- What it does: the red emergency stop on top of a robotic mower. A slap anywhere on it must open both switches. Outdoors, in sun and rain.
- Datum: the hinge axis, level and across the mower; x forward, z up, mm.
- Hinge saddles: bore 4.2, 5.4 wide, centred at y ±29. They are open above; keepers 2.1 above the axis hold the trunnions down when the cap is pushed ahead of its springs.
- Opening in the cover: x 19.1 to 63.7, 95.8 wide, corner radius about 9. The cover's skin there is about 8 above the axis.
- The opening's collar ends 1.5 above the axis and rises forward at 3.5 degrees; it limits the upward movement.
- Two springs, 9 outside, at x 41, y ±14, standing at z 0 and 19.4 long at rest.
- Two switch plungers, at x 48, y ±33, tops at z 12.2; they open after 1.2 and must not be pushed beyond 4.
- Landing posts at z 0: (62.5, ±36) and (19.5, ±22).

A lever can't cock in its opening as a sliding cap can, so the cap gets two rear arms with 4 mm trunnions. It swings 3.5 degrees, which moves the plungers 48 × tan 3.5° = 2.9 mm: well past the 1.2 mm that opens them, and short of 4.

The foot is cut at the same 3.5 degrees. Pressed, it lies level on the four posts, and they take the slap instead of the switches. A 2.4 mm flange round the foot catches under the collar and keeps the cap in.

ASA keeps its red in sunlight. It is moulded with 2.2 mm walls and a 3.2 mm radius round the top. The mould parts along the slanting foot, through the trunnions' axis, so they need no slides. Inside, short rings centre the springs, and a cross of 1.6 mm ribs meets each plunger.

The model, in build123d:

```python
"""Stop cap, drawn in the mower's frame: x points to the tail, and the hinge axis lies at x 56, z 210.4.
The brief's x is 56 - x here, and its z is z - 210.4."""

import math
from build123d import *

def oblong(length, width, r, x=0.0, y=0.0):
    """The corners (x, y, radius) of a rounded rectangle."""
    return [(x + a * length / 2, y + b * width / 2, r) for a, b in ((-1, -1), (1, -1), (1, 1), (-1, 1))]


DRAFT, SLIGHT = (math.tan(math.radians(angle)) for angle in (1, 0.55))  # mould draft on walls; on ribs, bosses and bores
STOP_X, STOP_L, STOP_W, STOP_R, STOP_TOP, STOP_WALL = 15, 43, 95, 9, 232, 2.2
STOP_SEAT = 210.4
STOP_HINGE_X = 56
STOP_SWING = 3.5
STOP_FLANGE = 1.5
STOP_FLANGE_W = 2.6
STOP_ARM_YS = (32, 42)
STOP_ARM_T = 3
TRUNNION_D = 4
TRUNNION_L = 6
STOP_SWITCH_AT = (8, 33)
STOP_SWITCH_Z = 205.6
PLUNGER_H = 17
SPRING_AT = (STOP_X, 14)
SPRING_D = 9
SPRING_WIRE = 0.7


def tan(degrees):
    return math.tan(math.radians(degrees))


def both(half):
    """A whole plan from its right half."""
    return list(half) + [(p[0], -p[1], *p[2:]) for p in reversed(half) if p[1]]


def outline(plan, grow=0.0, z=0.0):
    """The closed outline through corners (x, y, radius), grown outward, at height z."""
    spots = [Vector(p[0], p[1], z) for p in plan]
    way = math.copysign(1, sum(a.X * b.Y - b.X * a.Y for a, b in zip(spots, spots[1:] + spots[:1])))
    corners = []
    for k, p in enumerate(spots):
        a, b = (p - spots[k - 1]).normalized(), (spots[(k + 1) % len(spots)] - p).normalized()
        turn = math.atan2(a.cross(b).Z, a.dot(b))
        p += Vector(a.Y + b.Y, -a.X - b.X).normalized() * (way * grow / math.cos(turn / 2))
        r = max(plan[k][2] + grow * way * math.copysign(1, turn), 0.3) if plan[k][2:] and plan[k][2] else 0
        run = r * abs(math.tan(turn / 2))
        corners.append((p - a * run, p + (b - a).normalized() * (r / math.cos(turn / 2) - r), p + b * run, r))
    edges = []
    for k, (start, middle, end, r) in enumerate(corners):
        if r:
            edges.append(Edge.make_three_point_arc(start, middle, end))
        edges.append(Edge.make_line(end, corners[(k + 1) % len(corners)][0]))
    return Wire(edges)


def prism(plan, z0, z1, grow=0.0, draft=0.0):
    """A plan raised from z0 to z1; it narrows by draft for each mm on the way."""
    if not draft:
        return Solid.extrude(Face(outline(plan, grow, z0)), (0, 0, z1 - z0))
    return Solid.make_loft([outline(plan, grow, z0), outline(plan, grow - draft * abs(z1 - z0), z1)], ruled=True)


def peg(d, z0, z1, at=(0, 0), draft=DRAFT):
    """A round boss or hole, d across at z0, that narrows by draft toward z1."""
    base, length = Plane((at[0], at[1], z0), z_dir=(0, 0, z1 - z0)), abs(z1 - z0)
    return Solid.make_cone(d / 2, d / 2 - draft * length, length, base) if draft else Solid.make_cylinder(d / 2, length, base)


def peg_y(d, y0, y1, at=(0, 0), draft=DRAFT):
    return Plane.XZ * peg(d, -y0, -y1, at, draft)


def rib(a, b, t, z0, z1):
    """A drafted rib from a to b in plan, t thick at z0."""
    n = Vector(b[1] - a[1], a[0] - b[0]).normalized() * (t / 2)
    return prism([(p[0] + s * n.X, p[1] + s * n.Y) for p, s in ((a, 1), (b, 1), (b, -1), (a, -1))], z0, z1, 0, SLIGHT)


def across(profile, y0, y1):
    """A side profile (x, z) drawn from y0 to y1."""
    return Plane.XZ * prism(profile, -y0, -y1)


def cut(*tools):
    add(list(tools), mode=Mode.SUBTRACT)


def join(*features):
    add(list(features))


def pair(shape):
    return [shape, shape.mirror(Plane.XZ)]


STOP_FRAME = Plane((STOP_HINGE_X, 0, STOP_SEAT), x_dir=(1, 0, -tan(STOP_SWING)), z_dir=(tan(STOP_SWING), 0, 1))  # the cap's foot, which lies level when it is pressed


def stop_plan(ahead=0.0):
    return oblong(STOP_L + ahead, STOP_W, STOP_R, STOP_X - ahead / 2)


def over_stop_foot(solid, lift=0.0):
    return solid.split(STOP_FRAME.offset(lift), keep=Keep.TOP)


def spring_seat(z0, z1, at):
    bore = SPRING_D - 2 * SPRING_WIRE - 0.4
    return peg(bore, z0, z1, at) - peg(bore - 3, z1, z0, at)


ceiling, reach, half = STOP_TOP - STOP_WALL, STOP_HINGE_X - STOP_X - STOP_L / 2, STOP_ARM_T / 2
with BuildPart() as cap:
    add(over_stop_foot(prism(stop_plan(), STOP_SEAT, STOP_TOP, 0.2, DRAFT * 1.5)))
    fillet(cap.faces().sort_by(Axis.Z)[-1].edges(), 3.2)
    add(over_stop_foot(prism(stop_plan(), STOP_SEAT, STOP_TOP, STOP_FLANGE_W)).split(STOP_FRAME.offset(STOP_FLANGE), keep=Keep.BOTTOM))
    room = prism(stop_plan(), STOP_SEAT, ceiling, 0.2 - STOP_WALL, DRAFT * 1.5)
    cut(room.fillet(1, room.faces().sort_by(Axis.Z)[-1].edges()))
    # hinge arms with their trunnions, spring seats, and a cross of ribs on each switch
    join(*pair(STOP_FRAME * across([(-reach - 1.6, 0), (-reach - 1.6, half), (0, half), (0, -half), (1 - reach, -half)], *STOP_ARM_YS)))
    join(*pair(peg_y(TRUNNION_D, STOP_ARM_YS[0] - TRUNNION_L, STOP_ARM_YS[1], (STOP_HINGE_X, STOP_SEAT), 0)), *(spring_seat(ceiling, ceiling - 2.5, at) for at in both([SPRING_AT])))
    for x, y in both([STOP_SWITCH_AT]):
        join(*(rib((x - a, y - b), (x + a, y + b), 1.6, ceiling, STOP_SWITCH_Z + PLUNGER_H) for a, b in ((5, 0), (0, 5))))

result = cap.part
```
